A small gear keeps the two jaws of a gripper in step. It lies between two racks that move in opposite directions, 12.7 mm each.

Datum: the gear's axis. The racks are cut into hardened round shafts of 9.49 mm whose axes lie 11 mm to either side. Their pitch lines are 7 mm from the datum, with module 0.5 and a pressure angle of 20 degrees. Because the shafts are round, a rack tooth is 3.0 mm wide at its tip and 5.1 mm at the pitch line.

The gear turns on a 4 mm pin through a sintered bronze bush, 8.03 mm outside and 6 mm long. Its pocket is 15.4 mm across, with 6.2 mm between the end faces, packed with grease.

Normally it idles. If one jaw is blocked, each rack loads it with 163 N. Lost motion should be small, but the mesh must never bind. 600 a year.

Pitch lines 7 mm out at module 0.5 give 28 teeth, 15 mm over the tips. One full stroke turns the gear 12.7 / 7 rad, or 104 degrees.

The blocked jaw decides the steel. Counting only the 3 mm at the rack tooth's tip, bending is 163 / (3 × 0.5 × 0.35) = 310 MPa. 42CrMo4 carries that once hardened. The blank is turned, the teeth are hobbed on its bore, and the bore is ground after hardening so the bush runs true to them.

A width of 6 mm covers the racks' 5.1 mm at the pitch line and leaves 0.2 mm of end play in the pocket. The bush is pressed into an 8 mm bore, with 2.4 mm of steel left under the tooth roots.

Each tooth is thinned by 0.025 mm, enough to keep the mesh free without much lost motion between the jaws. Chamfers of 0.3 mm at both ends of the bore lead the bush in.

The part in build123d (millimetres):

```python
"""Pinion. An involute spur gear on z = 0, a tooth on +x."""

import math
from build123d import *

MODULE, TEETH, PRESSURE_ANGLE, BACKLASH = 0.5, 28, 20, 0.025  # pinion and rack are each thinned by the backlash
PINION_W = 6
PINION_CHAMFER = 0.3
PITCH_R = MODULE * TEETH / 2
PINION_OD = 2 * (PITCH_R + MODULE)
TOOTH_PITCH = math.pi * MODULE
PINION_BUSH_OD = 8
DOWN = (Align.CENTER, Align.CENTER, Align.MAX)


def bored(d, depth, lead_in=0):
    """A flat-bottomed hole down from each current location."""
    Cylinder(d / 2, depth, align=DOWN, mode=Mode.SUBTRACT)
    if lead_in:
        Cone(d / 2, d / 2 + lead_in, lead_in, align=DOWN, mode=Mode.SUBTRACT)


pressure = math.radians(PRESSURE_ANGLE)
base, root, tip = PITCH_R * math.cos(pressure), PITCH_R - 1.25 * MODULE, PINION_OD / 2

def flank(r, side):
    angle = math.acos(base / max(r, base))
    half = (TOOTH_PITCH / 2 - BACKLASH) / (2 * PITCH_R) + math.tan(pressure) - pressure - math.tan(angle) + angle
    return r * math.cos(half), side * r * math.sin(half)

radii = [base + (tip - base) * (i / 5) ** 2 for i in range(6)]
with BuildSketch() as tooth:
    with BuildLine():
        for side in (-1, 1):
            Line(flank(root - MODULE, side), flank(base, side))
            Spline(*[flank(r, side) for r in radii])
        ThreePointArc(flank(tip, -1), (tip, 0), flank(tip, 1))
        Line(flank(root - MODULE, -1), flank(root - MODULE, 1))
    make_face()
with BuildPart() as pinion:
    with BuildSketch():
        Circle(root)
        with PolarLocations(0, TEETH):
            add(tooth.sketch)
    extrude(amount=PINION_W)
    with Locations(Plane.XY.offset(PINION_W), -Plane.XY):
        bored(PINION_BUSH_OD, PINION_W, PINION_CHAMFER)

result = pinion.part
```
